Please design the member that ties the two side rails of a mobile machine's chassis together. We fit two per machine, 12 a year.

Heights are from the floor. The rails' inner faces are 1,440 mm apart, and the rails stand from 180 to 480 mm. A flat deck lies on the rails and on the rear 90 mm of the rear member, and is welded to them, so that member's top must stand at 480 and neither may stand higher. Keep at least 150 mm clear of the floor.

Worst load at the rear position: a jack pushes with up to 163 kN or pulls with up to 122 kN, vertically, at mid-span, 115 mm ahead of the member's front face. At the front position, two jacks push down with 102 kN each, 150 mm from either rail and 100 mm ahead of the front face. A guide at mid-span adds about 19 kNm about the machine's long axis. The steering cylinder's foot, 215 mm to one side of mid-span and 55 mm ahead of the front face, pushes or pulls level with up to 90 kN, mostly lengthwise.

It works outdoors and gets hosed down.

Both loads hang ahead of the member, so it is twisted as well as bent. A closed section suits that, where an open channel would wind up.

I take S355 hollow section, 200 wide, 300 high and 10 mm thick. At 300 mm it matches the rails' height, so each end is welded over its full depth and the top stays flush under the deck.

Taken as simply supported, the rear jack gives 163 kN × 1.44 m / 4 = 59 kNm. On a section modulus of 780,000 mm³ that is 75 MPa. Half of the twist goes to each rail: 163 × 0.215 / 2 = 17.5 kNm, or 16 MPa in shear.

At the front, the jacks give 102 × 0.15 = 15.3 kNm and the guide adds half of its 19 kNm, together 32 MPa. The steering cylinder, taken as wholly lengthwise, bends the member sideways with 90 × 0.505 × 0.935 / 1.44 = 29.5 kNm, or 47 MPa on 628,000 mm³. That makes about 80 MPa at the corners. Each rail takes one jack's twist, 102 × 0.2 = 20.4 kNm, or 19 MPa in shear. The welded brackets will raise stresses locally, and these figures leave room for it.

The piece is sawn square to 1,440 mm, with no holes, then welded in and painted. One piece serves both positions.

The part in CadQuery (millimetres):

```python
"""Cross member.

It lies along z, from one rail's inner face at z = 0 to the other's. x points to the machine's rear and y up; the origin is in the middle of the section, 330 above the floor.
"""

import cadquery as cq

CORNER = 1.5  # outside radius, in walls
KINGPIN_X = 820
w, h, wall = 200, 300, 10
RAIL_IN = KINGPIN_X - w / 2
length = 2 * RAIL_IN

bore = (
    cq.Workplane("XY")
    .rect(w - 2 * wall, h - 2 * wall)
    .extrude(length)
    .edges("|Z")
    .fillet((CORNER - 1) * wall)
)
result = (
    cq.Workplane("XY")
    .rect(w, h)
    .extrude(length)
    .edges("|Z")
    .fillet(CORNER * wall)
    .cut(bore)
)
```
